While a breaker's closing spring is charged by hand, a holding pawl keeps the ratchet from running back between strokes. This block carries that pawl on the drive's side plate. Positions are x/y in mm from the ratchet's centre; heights count from the plate.

- Side plate: mild steel, 8 thick.
- Ratchet: its near face is at height 50, and its teeth reach a radius of 60. The pawl, 9.8 thick, must lie beside the teeth just above that height.
- Pawl's pivot: a shoulder screw at 62.4/36, with 13 mm of M8 thread and a head 16 across.
- Pawl's spring: hooked to a 4 mm peg at 76/2.3, which needs 11 mm of grip.
- Motor: a cylinder of 62 diameter beside the block, its axis at 106.4/-18.8.
- Hand lever: its eye sweeps a radius of 35.
- Load: the spring's 88 N m, on teeth at radius 57, along y.
- Make 300 a year.

A plain block is enough, because it only has to bring two holes to the right height. It is sawn about 1 mm over length from 30 x 50 mm flat bar, welded to the side plate and then milled down to a height of 49.8 ± 0.1 mm. S355 welds well and gives the M8 thread a firm hold. The top lies 0.2 mm below the ratchet's face, so the pawl meets the teeth over nearly its whole thickness. The teeth also turn over the block's inner 8 mm with only that 0.2 mm to spare, which a saw cut and a weld can't be trusted to keep; hence the milling.

The holes decide the section: it leaves 10 mm round the pivot's centre and, before the corner is bevelled, 6 mm round the peg's. Strength asks for far less. The tooth pushes with 88/0.057 = 1.54 kN, about 55 mm above the plate, and 84,000 N mm / 12,500 mm³ is only 7 MPa at the foot.

Both holes are blind, 18 mm deep, so they stay far from the weld. One lower corner would cut 2.5 mm into the motor; a 6 mm bevel turns that into 1 mm of clearance. A weld bead there would use it up, as the motor stands on the same plate. So the block is welded along its two long sides only, with 5 mm fillets, and the one on the motor's side stops 10 mm short of the bevel. Counted as 34 mm long each, with a throat of 3.5 mm, they carry the tooth's push with 84,000 N mm / 1,350 mm³ = 62 MPa. The inner side stands 17 mm clear of the lever's eye.

The part in CadQuery (millimetres):

```python
"""Pawl block."""

from math import cos, radians, sin
import cadquery as cq


def polar(radius, angle, about=(0, 0)):
    return (about[0] + radius * cos(radians(angle)), about[1] + radius * sin(radians(angle)))


def peg_span(spring, peg_d):
    """How far apart the pegs of a tension spring stand."""
    return spring["fitted"] + spring["wire"] + peg_d


PEG_D = 4
FRAME_X = (28, 242)
RATCHET_X = 78
PAWL_PIVOT = polar(72, 30)
PAWL_PEG = (76, 33)
PAWL_TAP = 18
PAWL_BLOCK = ((52, 82), (-4, 46))
RESET_SPRING = dict(wire=0.7, outer=7, coils=14, free=20, fitted=26)
RESET_SPAN = peg_span(RESET_SPRING, PEG_D)
PAWL_ANCHOR = (PAWL_PEG[0], PAWL_PEG[1] - RESET_SPAN)
PAWL_BLOCK_BEVEL = 6  # clears the motor
HAND_FACE = RATCHET_X - 0.2


def pawl_seat(body):
    """The tapped hole for a pawl's screw and the hole for its spring's peg."""
    return (
        body.faces(">Z").workplane(origin=(0, 0, 0))
        .pushPoints([PAWL_PIVOT]).hole(8, PAWL_TAP)
        .faces(">Z").workplane(origin=(0, 0, 0))
        .pushPoints([PAWL_ANCHOR]).hole(PEG_D, PAWL_TAP)
    )


high, ((x0, x1), (y0, y1)) = HAND_FACE - FRAME_X[0], PAWL_BLOCK
block = (
    cq.Workplane("XY")
    .polyline([(x0, y0), (x1 - PAWL_BLOCK_BEVEL, y0), (x1, y0 + PAWL_BLOCK_BEVEL), (x1, y1), (x0, y1)])
    .close()
    .extrude(high)
)

result = pawl_seat(block)
```
